- Purpose: a pointed rod that fills a drill guide while it is pushed through tissue to the bone. It is then drawn out with its knob, and the drill takes its place.
- The knob's lower face is the datum. The knob is steel, with a Ø2 hole in that face, 9.5 mm deep.
- Guide tube: bore 2.4 mm, from 2.4 to 172.4 mm below the datum, ending in teeth. The point has to lead the teeth by 4 to 6 mm.
- Push along the axis: 15 N.
- Steam sterilised before every operation; it must stay sharp and free of rust.
- 150 a year.

Sharpness and steam together point to a hardenable stainless steel, 420. It starts as bright wire, is pointed on the lathe and hardened; then point and shank are ground, since hardening would spoil a finished edge and fit.

The rod is Ø2.3, which leaves 0.05 mm all round in the guide's bore: it slides, yet little tissue can enter beside it. The tube also supports it along nearly its whole length, so so thin a rod doesn't buckle.

It ends 177.4 mm below the knob, 5 mm past the teeth. The point takes 4 mm of that, an included angle of about 29°, with a 0.2 mm flat at the very tip.

At the top an 8 mm shank of 2.02 mm is pressed into the knob's hole. The small shoulder above the full diameter meets the knob's face and takes the push: 15 N on 0.95 mm² is 16 MPa.

CAD program (CadQuery, mm):

```python
"""Trocar. Its point looks down; the knob's lower face, the datum, lies at z = KNOB_END = 24.4."""

import cadquery as cq

PIN_FIT = 0.02
KNOB_THREAD = 10
KNOB_RELIEF = 1.6
GUIDE_BODY_TOP = 36
TROCAR, TROCAR_TIP, TROCAR_POINT, TROCAR_SHANK, TROCAR_SHANK_LENGTH = 2.3, -153, 4, 2, 8
KNOB_END = GUIDE_BODY_TOP - KNOB_RELIEF - KNOB_THREAD


def make_trocar():
    top, shank = KNOB_END + TROCAR_SHANK_LENGTH, (TROCAR_SHANK + PIN_FIT) / 2
    return (
        cq.Workplane("XZ")
        .polyline([
            (0, TROCAR_TIP),
            (0.1, TROCAR_TIP),
            (TROCAR / 2, TROCAR_TIP + TROCAR_POINT),
            (TROCAR / 2, KNOB_END),
            (shank, KNOB_END),
            (shank, top - 0.2),
            (shank - 0.2, top),
            (0, top),
        ])
        .close()
        .revolve(360, (0, 0), (0, 1))
    )


result = make_trocar()
```
